Four posts hang a sprayer's full tank, about 40 kg, from the aircraft's floor plate, and in a hard pull-up each takes up to 190 N in tension. Side loads go another way. From the floor's underside, the top of the tank's rail lies 101.5 mm down; floor and rail are 3.0 and 2.7 mm thick and have 5.5 mm holes in line. On its way the post passes a 14 mm hole in a plastic cover, 57 mm down. The place is splashed with spray mix, and a mechanic must be able to hold the post while tightening. At 300 aircraft a year, 1,200 are used.

This is a plain tie, so I cut it from bar. Hexagon bar gives a spanner its grip without milling any flats. The 11.1 mm size measures 12.8 mm over its corners and passes the cover's 14 mm hole.

The bar is sawn, and both ends are faced to 101.5 mm. That length sets the tank's height, so it is the one to hold closely. Each end is tapped M5, 13 mm deep. An M5 × 12 screw through floor or rail enters about 9 mm and can't bottom.

At 190 N the 87 mm² of bar round each thread sees about 2 MPa, so aluminium is strong enough, and anodising protects it from the mix.

The part in CadQuery (millimetres):

```python
"""Tank post. It stands on the rail's top at z = 0, and its upper end meets the floor's underside. It only pulls: side loads go another way."""

import math
import cadquery as cq

ARM_Z = 582
PITCH = {3: 0.5, 4: 0.7, 5: 0.8, 6: 1.0}  # ISO 261, coarse
FLOOR_T = 3.04
PLATE = 2.66
CLAMP_H = 24.8
FLOOR_Z = ARM_Z - CLAMP_H
BELLY_Z = FLOOR_Z - FLOOR_T
POST_AF = 11.112
POST_THREAD = 13
RAIL_Z = 450


def tan(angle):
    return math.tan(math.radians(angle))


def drilled_depth(d, depth):
    """How far the tap drill's full diameter goes for a thread of this depth."""
    return depth + 3 * PITCH[d]


def tapped(d, depth):
    """A blind thread that goes down from the origin, with the tap drill's hole beyond it."""
    core, end = (d - PITCH[d]) / 2, drilled_depth(d, depth)
    return (
        cq.Workplane("XZ")
        .polyline([(0, 0), (d / 2, 0), (d / 2, -depth), (core, -depth), (core, -end), (0, -end - core / tan(59))])
        .close()
        .revolve(360, (0, 0, 0), (0, 1, 0))
    )


POST_L = BELLY_Z - RAIL_Z - PLATE

thread = tapped(5, POST_THREAD)
post = (
    cq.Workplane("XY")
    .polygon(6, POST_AF / math.cos(math.pi / 6))
    .extrude(POST_L)
    .cut(thread.translate((0, 0, POST_L)))
    .cut(thread.mirror("XY"))
)

result = post
```
